- Closes the foot of a lifting mast, anchors the chain's tension screws and carries the buffer that ends the carriage's descent.
- Mast channel: steel, 76 mm wide and 86 mm deep inside, open to the rear, with 4 mm inside bend radii.
- Datum: the channel's inner front face, on its centreline.
- Tension screws: two M6, upright, 41 mm behind the datum and 26 mm either side. They pull upward with about 500 N together.
- Buffer: Ø30 mm rubber with an M8 stud, 113 mm behind the datum and 40 mm to the left, standing on top.
- Load on the buffer: 412 N, the carriage with a full film roll.
- The guide rails start 6 mm above the part's top.
- The chassis floor lies 6 mm below its underside.
- 400 needed a year. Indoor dust must not get into the channel from below. Along the channel's rear an 8 mm slot stays open for the carriage.

One flat plate can do all three jobs, so it is laser cut from 8 mm S235 and welded into the channel. The thickness gives the M8 stud a full diameter of thread and the M6 screws a little more. No nuts are needed in the 6 mm above the floor.

The plate spans the channel's 76 mm width and shuts it from below. A bent channel can come out some tenths narrow, and a plate of the full 76 mm would then not go in, so it is cut 75.5 mm wide. Its two front corners are rounded by 5 mm to clear the 4 mm bend radii. Chamfers of 6 mm would clear them too, but leave gaps of up to 2.8 mm. The round corners leave a gap of up to 0.6 mm, and there is about 0.25 mm along each side. That would still let dust in, so the weld must run unbroken along both sides and the front, and round both corners.

The buffer stands 27 mm behind the channel, so the plate runs on to 130 mm and widens to the left beneath it. There 412 N × 27 mm gives 11 Nm, and 75.5 × 8 mm of plate carries that at 14 MPa. The buffer's 40 mm offset adds 16 Nm of twist, about 11 MPa of shear. A sloping edge joins the buffer's seat to the right side, so the full width helps to carry it.

CAD program (CadQuery, mm):

```python
"""Foot plate. It takes the tension screws and the lower buffer, and shuts the chain's channel from below.

x runs to the rear, y to the right and z up. The datum, the channel's inner front face, lies at x = 42, and the plate's underside at z = 76.
"""

import cadquery as cq

SIDES = (-1, 1)
MAST_BACK = 128
SPINE_T = 4
SPINE_LOW = 76
SPINE_WEB = 38
SPINE_HALF = 42
FOOT_T = 8
FOOT_PLAY = 0.25  # on each side, as a bent channel can come out some tenths narrow
FOOT_CORNER = 5  # clears the channel's 4 mm bend radii, and leaves the weld little to fill
RAIL_FOOT = 5
RAIL_FACE = MAST_BACK + RAIL_FOOT
BUFFER_X = 155
BUFFER_Y = -40
LIFT_X = 83
TENSION_Y = 26

TENSION_SCREWS = [(LIFT_X, s * TENSION_Y) for s in SIDES]
BUFFER_SEAT = [(BUFFER_X + 17, BUFFER_Y + 17), (BUFFER_X + 17, BUFFER_Y - 17)]

half, web = SPINE_HALF - SPINE_T - FOOT_PLAY, SPINE_WEB + SPINE_T

plate = (
    cq.Workplane("XY", origin=(0, 0, SPINE_LOW))
    .polyline([(web, half), (RAIL_FACE, half), *BUFFER_SEAT, (RAIL_FACE, BUFFER_Y - 17), (RAIL_FACE, -half), (web, -half)])
    .close()
    .extrude(FOOT_T)
)
plate = plate.edges("|Z and <X").fillet(FOOT_CORNER)
plate = plate.edges("|Z and >X").fillet(8)
plate = plate.edges(cq.selectors.NearestToPointSelector((RAIL_FACE, BUFFER_Y - 17, SPINE_LOW + FOOT_T / 2))).fillet(4)

plate = plate.faces(">Z").workplane(origin=(0, 0, 0)).pushPoints(TENSION_SCREWS).hole(6)
plate = plate.faces(">Z").workplane(origin=(0, 0, 0)).pushPoints([(BUFFER_X, BUFFER_Y)]).hole(8)

result = plate
```
